We need 80 shafts a year for a belt axis: one drives, and an identical one turns idle at the far end. A toothed pulley with a 35 mm bore and a 10 mm wide key, 40 long, sits at the middle. Bearings of 35 x 62 x 14 mm have their inner faces 41 mm either side of it. The housing's outer faces are 73 mm from the middle. A gearbox bolts to one of them and pushes in a 20 mm shaft, 40 long, with a 6 mm key. That shaft has to drive this one directly. Torque peaks at 61 N m, and the belt pulls with 1.9 kN.

There is no room for a coupling between pulley and gearbox, so the shaft itself takes the gearbox's shaft in a bored end. I turn it from C45, 136 mm long, which keeps both ends 5 mm inside the housing.

One diameter of 35.01 mm runs from end to end. Both bearing seats are turned in one chucking and press lightly into the inner rings. The key seat at the middle is 5 mm deep.

The socket is 20 mm wide and 42 deep. It ends 6 mm short of the key seat, so the two never meet. Its 6 mm keyway is broached and runs out into a cross hole; 4.7 mm of steel remains over it.

At the hollow end, 61 N m gives about 8 MPa in torsion. The belt bends the middle with 950 N x 48 mm = 46 N m, 11 MPa. The bearing's bore sets the size, not strength.

The part in build123d (millimetres):

```python
"""Y shaft."""

from build123d import *

SHAFT_D = 35
SHAFT_FIT = 0.01
KEY = (10, 8)
KEY_SEAT = 5
KEY_L = 40
Y_HOUSING = (122, 146, 124)
SHAFT_END = 5
STUB_D = 30
SOCKET_DEEP, SOCKET_KEY = 42, (6, 12.8, 34)  # keyway width, top from the axis, length
GEAR_SHAFT = (20, 40)
X = Vector(1, 0, 0)
Z = Vector(0, 0, 1)
IN_FACE = (Align.CENTER, Align.CENTER, Align.MAX)


def facing(point, out):
    return Location(Plane(origin=Vector(point), z_dir=out))


def both(half):
    return (-half, half)


def block(xs, ys, zs, mode=Mode.ADD):
    with Locations((sum(xs) / 2, sum(ys) / 2, sum(zs) / 2)):
        Box(abs(xs[1] - xs[0]), abs(ys[1] - ys[0]), abs(zs[1] - zs[0]), mode=mode)


def drill(points, out, d, depth):
    with Locations(*[facing(p, out) for p in points]):
        Cylinder(d / 2, depth, align=IN_FACE, mode=Mode.SUBTRACT)


def seat(point, out, d, depth, lead=0.5):
    """A bore with a lead-in chamfer."""
    drill([point], out, d, depth)
    with Locations(facing(point, out)):
        Cone(d / 2, d / 2 + lead, lead, align=IN_FACE, mode=Mode.SUBTRACT)


def turned(steps, start=0, edge=0.5):
    """Half section of a stepped round piece, (diameter, length) up from start, its outer corners chamfered."""
    points, z = [(0, start)], start
    for k, (d, length) in enumerate(steps):
        r = d / 2
        points += [(r - edge, z), (r, z + edge)] if k == 0 or steps[k - 1][0] < d - 2 * edge else [(r, z)]
        z += length
        points += [(r, z - edge), (r - edge, z)] if k == len(steps) - 1 or steps[k + 1][0] < d - 2 * edge else [(r, z)]
    with BuildSketch(Plane.XZ) as half:
        Polygon(*points, (0, z), align=None)
    return half.sketch


def parallel_key(length):
    with BuildPart() as key:
        with BuildSketch(Plane.YZ):
            SlotOverall(length, KEY[0], rotation=90)
        extrude(amount=KEY[1], dir=X)
    return key.part


def pulley_shaft(behind, ahead, stub=0):
    """Along z, the pulley's middle on z = 0; the gearbox's shaft enters at the upper end."""
    with BuildPart() as shaft:
        revolve(turned([(STUB_D, stub)] * bool(stub) + [(SHAFT_D + SHAFT_FIT, behind + ahead)], -behind - stub, 1), Axis.Z)
        with Locations((SHAFT_D / 2 - KEY_SEAT, 0, 0)):
            add(parallel_key(KEY_L), mode=Mode.SUBTRACT)
        seat((0, 0, ahead), Z, GEAR_SHAFT[0], SOCKET_DEEP)
        block((-SOCKET_KEY[1], 0), both(SOCKET_KEY[0] / 2), (ahead - SOCKET_KEY[2], ahead), Mode.SUBTRACT)
        drill([(-SHAFT_D / 2 - 1, 0, ahead - SOCKET_KEY[2] - 2)], -X, 9, 11)  # run-out for the keyway
    return shaft.part


Y_SHAFT = (Y_HOUSING[1] / 2 - SHAFT_END,) * 2

result = pulley_shaft(*Y_SHAFT)
```
